Design the tube that dips into the wells of a microplate and then seals in an injection port. 400 a year.

Its upper end enters a stainless head from below: a socket 1.65 mm across and 4 mm deep, ending on a step with a 0.6 mm passage. The joint must be tight and permanent. The port's PTFE floor lies 28 mm below the head's lower face. It has a 0.6 mm hole in the middle, and above it a guide bore of 1.66 mm with a funnel 3.5 mm wide.

A spring presses the lower end on that floor with 7 N, and liquid must pass without leaking. While someone cleans it, the end may be knocked sideways with 2 N. It carries cell samples, saline and diluted bleach.

The socket and the port's floor set the length: 4 + 28 = 32 mm. Capillary tube of 316 stainless, 1.6 outside and 0.6 inside, fits socket and guide bore and matches the passages at both ends, so there is no step where cells could collect. The 0.025 mm gap in the socket suits silver solder.

The tip is faced square, because it seals flat on the PTFE. A chamfer of 0.1 mm over 0.4, about 14 degrees, leads it into the guide bore and leaves an end face 1.4 mm across. On that ring 7 N gives 5.6 MPa, enough to press into PTFE all round.

A 2 N knock at 28 mm bends the root with 142 MPa, which even steel softened by soldering bears. Hard-drawn tube keeps the free length straight.

It is cut from tube, then faced and chamfered in a collet.

The model, in build123d:

```python
"""Needle. Its tip is faced square, to seal on the port's floor, and has a lead-in of 14 degrees.
The origin is the middle of the tip, 28 below the head's lower face; of the two heights in NEEDLE_Z only the difference counts, which is the length."""

import math
from build123d import *

NEEDLE_D, NEEDLE_BORE, NEEDLE_Z, NEEDLE_LEAD_IN = 1.6, 0.6, (154.5, 186.5), (0.1, 0.4)


def round_corners(face, corners):
    """The face with a radius at each corner (x, y, r)."""
    for x, y, r in corners:
        face = face.fillet_2d(r, [min(face.vertices(), key=lambda v: math.hypot(v.X - x, v.Y - y))])
    return face


def outline(*points):
    """A face through corners (x, y) or (x, y, radius); ("arc", x, y) between two corners bows that side through a point."""
    edges, corners = [], [p for p in points if p[0] != "arc"]
    for k, p in enumerate(points):
        q, r = points[(k + 1) % len(points)], points[(k + 2) % len(points)]
        if p[0] != "arc":
            edges.append(Edge.make_three_point_arc(p[:2], q[1:], r[:2]) if q[0] == "arc" else Edge.make_line(p[:2], q[:2]))
    face = round_corners(Face(Wire(edges)), [p for p in corners if len(p) > 2 and p[2] > 0])
    return face if face.normal_at().Z > 0 else -face


def turned(*points, mode=Mode.ADD, on=Plane.XY):
    """Revolves a profile of (radius, height) corners about a plane's normal."""
    return revolve(on * (Plane.XZ * outline(*points)), axis=Axis(on.origin, on.z_dir), mode=mode)


(ease, high), r, bore, length = NEEDLE_LEAD_IN, NEEDLE_D / 2, NEEDLE_BORE / 2, NEEDLE_Z[1] - NEEDLE_Z[0]
with BuildPart() as needle:
    turned((bore, 0), (r - ease, 0), (r, high), (r, length), (bore, length))

result = needle.part
```
